Between a mower's chassis and its height-adjustable motor housing there is a ring-shaped gap that must keep out hose water, grass and grit. The housing is round, at most 44 mm in radius. Take its underside as datum: the chassis' underside is 57 mm above it at mid-stroke, and anywhere from 37 to 77 as the height changes.

Both ends are clamped. At the bottom a shield leaves a 1 mm gap under the housing from 35 mm radius outward, with a groove at 38.5 mm. At the top a clamp ring leaves a 1 mm gap under the chassis out to 63.4 mm, with a groove at 60 mm; the ring's bore is 56.8 mm in radius. Both grooves are 3.4 mm wide and end 2.5 mm below the face that is sealed. Sun, frost and wet clippings reach the part. One per mower, 30,000 a year.

A sliding seal on a round of 88 mm would wear on grit, so I use a folded sleeve that only bends. EPDM stands weather, frost and plant juice. It is moulded between two tool halves and a core, and stretched off the core.

Five folds run between 48 and 55 mm radius, with a wall of 1.2 mm. Drawn to sharp corners, their ten flanks would be 9.35 mm long each, 94 mm in all. At full stretch the folds span 68.5 mm, so the rubber unfolds and isn't pulled. Fully raised they still have 28.5 mm, more than twice the stacked walls. The inner tips stay over 3 mm clear of the housing, and the neck below them over 2 mm.

Rubber that bends at a sharp crease starts to crack there, so each crease is rounded, by 0.6 mm on its hollow side and 1.8 mm on its outer side. That shortens the unfolded length from 94 to nearly 80 mm, still more than the 68.5 mm at full stretch. Fully raised, the ten walls and the nine 1.2 mm hollows between them take 22.8 of the 28.5 mm, so the creases aren't pinched shut.

Each end is a flat flange with a bead 2.6 mm wide and 3.2 high. The groove leaves 2.5 mm, so the bead is squeezed by 0.7 mm and seals, and it also keeps the flange from slipping out when the sleeve is stretched.

The model, in CadQuery:

```python
"""Bellows, at mid-stroke; z points up, with the housing's underside (the brief's datum) at z = 65 and the chassis' underside at z = 122."""

import math
import cadquery as cq

SIDES = (1, -1)
FLOOR_Z = 122
CUP_Z = 65
BELLOWS_R = (47.5, 55.5)  # to the corners of the wall's middle, before they are rounded
BELLOWS_T = 1.2
BELLOWS_FOLDS = 5
BEND_R = 1.2  # at the wall's middle: 0.6 on a crease's hollow side, 1.8 on its outer side
CLAMP_R = 70
BEAD_R = (38.5, 60)
BEAD_W = 2.6
BEAD_H = 3.2


def section(corners):
    """A closed profile to revolve about z, from corners (r, z, radius); the first corner is sharp."""
    spots = [cq.Vector(x, z) for x, z, _ in corners]
    profile = cq.Workplane("XZ").moveTo(spots[0].x, spots[0].y)
    for before, spot, after, corner in zip(spots, spots[1:], spots[2:] + spots[:1], corners[1:]):
        r = corner[2]
        if r == 0:
            profile = profile.lineTo(spot.x, spot.y)
            continue
        come, go = (spot - before).normalized(), (after - spot).normalized()
        turn = math.atan2(come.cross(go).z, come.dot(go))
        left = cq.Vector(0, 0, 1).cross(come + go).normalized()
        reach = r * abs(math.tan(turn / 2))
        a, b = spot - come * reach, spot + go * reach
        m = spot + left * math.copysign(r / math.cos(turn / 2) - r, turn)
        profile = profile.lineTo(a.x, a.y).threePointArc((m.x, m.y), (b.x, b.y))
    return profile.close()


def folds(radii, z0, z1, count):
    return [(radii[k % 2], z0 + (z1 - z0) * k / (2 * count)) for k in range(2 * count + 1)]


def thin_wall(line, t, bend):
    """The section of a wall of t whose middle is the line (r, z), rounded by bend at each corner."""
    normals = [cq.Vector(b[1] - a[1], a[0] - b[0]).normalized() for a, b in zip(line, line[1:])]
    shifts = [normals[0], *((a + b) * (1 / (1 + a.dot(b))) for a, b in zip(normals, normals[1:])), normals[-1]]
    turns = [0, *(math.copysign(1, a.cross(b).z) for a, b in zip(normals, normals[1:])), 0]
    left, right = (
        [
            (r + s * t / 2 * n.x, z + s * t / 2 * n.y, abs(turn) * bend + s * turn * t / 2)
            for (r, z), n, turn in zip(line, shifts, turns)
        ]
        for s in SIDES
    )
    return section(left + right[::-1])


def bellows_line():
    foot, head = CUP_Z - 0.5, FLOOR_Z - 0.5
    return [
        (36, foot),
        (BELLOWS_R[0], foot),
        *folds(BELLOWS_R, foot + 2.5, head - 6, BELLOWS_FOLDS),
        (BELLOWS_R[0] + 3.5, head - 3),
        (BELLOWS_R[0] + 3.5, head),
        (CLAMP_R - 7.5, head),
    ]


def bead(r, face, wide, high, corner=0):
    """The section of a bead that hangs from the face on which it seals."""
    return section([
        (r - wide / 2, face, 0),
        (r - wide / 2 + 0.1, face - high, corner),
        (r + wide / 2 - 0.1, face - high, corner),
        (r + wide / 2, face, 0),
    ])


bellows = thin_wall(bellows_line(), BELLOWS_T, BEND_R).revolve(360, (0, 0, 0), (0, 1, 0))
for r, face in zip(BEAD_R, (CUP_Z, FLOOR_Z)):
    bellows = bellows.union(bead(r, face, BEAD_W, BEAD_H, 0.6).revolve(360, (0, 0, 0), (0, 1, 0)))

result = bellows
```
